The aircraft stands and lands on plates at its wing tips. Each plate needs a firm base at the end of a foam wing with 0.5 mm wooden skins.

Requirements, with the tip's leading edge as datum:

1. Continue the wing's outer surface. Half thickness: 4.6 at 4.3 mm back, 7.5 at 15.7, 9.7 at 35.7, 10.1 at 71.3, 6.8 at 114, 3.0 at the rear end, 142.7. Round nose.
2. Take two 3 mm dowels on the chord plane, 30.2 and 100.2 back, which run from the plate into the core.
3. Pass on about 20 N along the chord when the craft lands. It can all come in at one foot of the plate, up to 70 mm off the chord plane.
4. Cover the ends of core, skins and edge strips.
5. Suit both wings. 400 a year, as light as is sensible.

The foot's push arrives in a thin plate, and foam can't take it at a point. A rib over the whole end of the wing spreads it, so I make it the full outer section rather than fitting it between the skins. The skins' raw ends are then covered too.

Birch plywood 2 mm thick, laser-cut, is enough, even if the glue did nothing. 20 N on two dowels is 10 N each along the chord. On one foot it also turns the plate, which puts 20 x 70 / 70 = 20 N on each dowel, square to the chord. Together that is 22 N, and 22 / (3 x 2) = 3.7 MPa in the holes, which birch plywood bears several times over. I cut no lightening holes, because the whole face is there to be glued.

The dowel holes are 3.1 mm, which leaves room for glue. They stand 70 mm apart, so they also fix the plate's angle while the glue sets. The outline is symmetrical, and one piece serves both tips.

The model, in FreeCAD:

```python
"""Tip rib, laid flat. Its x runs aft from the craft's nose, so the tip's leading edge lies at x = 204.8; its y is measured from the chord plane.

The constants and the functions' arguments use the craft's axes: x along the span, y aft from the nose, z off the chord plane.
"""

import FreeCAD as App
import Part
from FreeCAD import Vector

SPAN = 1010
PLATE_T = 2.5
ROOT_X, TIP_X = 55, SPAN / 2 - PLATE_T
ROOT_LE = 125
TIP_LE = 205
HINGE_Y = 348
SWEEP = (TIP_LE - ROOT_LE) / (TIP_X - ROOT_X)
GLUE = 0.1  # bond line
HINGE_T, HINGE_GAP = 6, 1
WING_END = HINGE_Y - HINGE_GAP / 2
ARCH, ARCH_POWER, NOSE_TRIM = 0.163, 0.6, 0.008
NOSE_SHARE = 0.03  # share of the chord that the leading strip takes
SHARES = (NOSE_SHARE, 0.045, 0.07, 0.11, 0.17, 0.25, 0.35, 0.5, 0.65, 0.8, 0.9, 1)
RIB_T = 2
DOWEL_D = 3
TIP_DOWEL_YS = (235, 305)


def leading_edge(x):
    return ROOT_LE + (x - ROOT_X) * SWEEP


def ordinate(x, share):
    """y and z of the wing's face at a share of the chord, and its slope there."""
    chord = WING_END - leading_edge(x)
    arch = ARCH * share**ARCH_POWER - NOSE_TRIM
    slope = ARCH * ARCH_POWER * share ** (ARCH_POWER - 1) * (1 - share) - arch
    return leading_edge(x) + share * chord, HINGE_T / 2 + chord * arch * (1 - share), slope


def spline(points, ways, knots):
    """The cubic spline through the points at the knots, with the first and last of ways as its end derivatives."""
    ways = list(ways)
    steps = [b - a for a, b in zip(knots, knots[1:])]
    chords = [(b - a) * (1 / h) for a, b, h in zip(points, points[1:], steps)]
    # settle the inner derivatives until the curvature is continuous
    for _ in range(60):
        for i in range(1, len(points) - 1):
            h0, h1 = steps[i - 1], steps[i]
            pull = (chords[i - 1] * 3 - ways[i - 1]) * h1 + (chords[i] * 3 - ways[i + 1]) * h0
            ways[i] = pull * (1 / (2 * (h0 + h1)))
    poles = [points[0]]
    for i, h in enumerate(steps):
        poles += [points[i] + ways[i] * (h / 3), points[i + 1] - ways[i + 1] * (h / 3)]
    poles.append(points[-1])
    curve = Part.BSplineCurve()
    curve.buildFromPolesMultsKnots(poles, [4] + [2] * (len(knots) - 2) + [4], list(knots), False, 3)
    return curve


def flank(x, side):
    """The wing's upper (1) or lower (-1) face at x, from the leading strip to the hinge, laid flat."""
    rows = [ordinate(x, share) for share in SHARES]
    chord = WING_END - leading_edge(x)
    ways = [Vector(chord, side * chord * slope, 0) for _, _, slope in rows]
    return spline([Vector(y, side * z, 0) for y, z, _ in rows], ways, SHARES)


def nose(x, side):
    """The upper (1) or lower (-1) half of the round leading edge at x, laid flat."""
    y, z, slope = ordinate(x, NOSE_SHARE)
    front = leading_edge(x)
    run = (y - front) / 2
    curve = Part.BezierCurve()
    curve.setPoles([
        Vector(front, 0, 0),
        Vector(front, side * z / 2, 0),
        Vector(y - run, side * (z - run * slope), 0),
        Vector(y, side * z, 0),
    ])
    return curve.toBSpline()


def rib_outline(x):
    """The wing's section laid flat: x is the craft's y."""
    skin = flank(x, 1)
    for curve in (nose(x, 1), nose(x, -1), flank(x, -1)):
        skin.join(curve)
    tail = Part.LineSegment(skin.EndPoint, skin.StartPoint)
    return Part.Face(Part.Wire([skin.toShape(), tail.toShape()]))


rib = rib_outline(TIP_X - RIB_T / 2).extrude(Vector(0, 0, RIB_T))
for y in TIP_DOWEL_YS:
    rib = rib.cut(Part.makeCylinder((DOWEL_D + GLUE) / 2, RIB_T + 2, Vector(y, 0, -1)))

result = rib
Part.show(result)
```
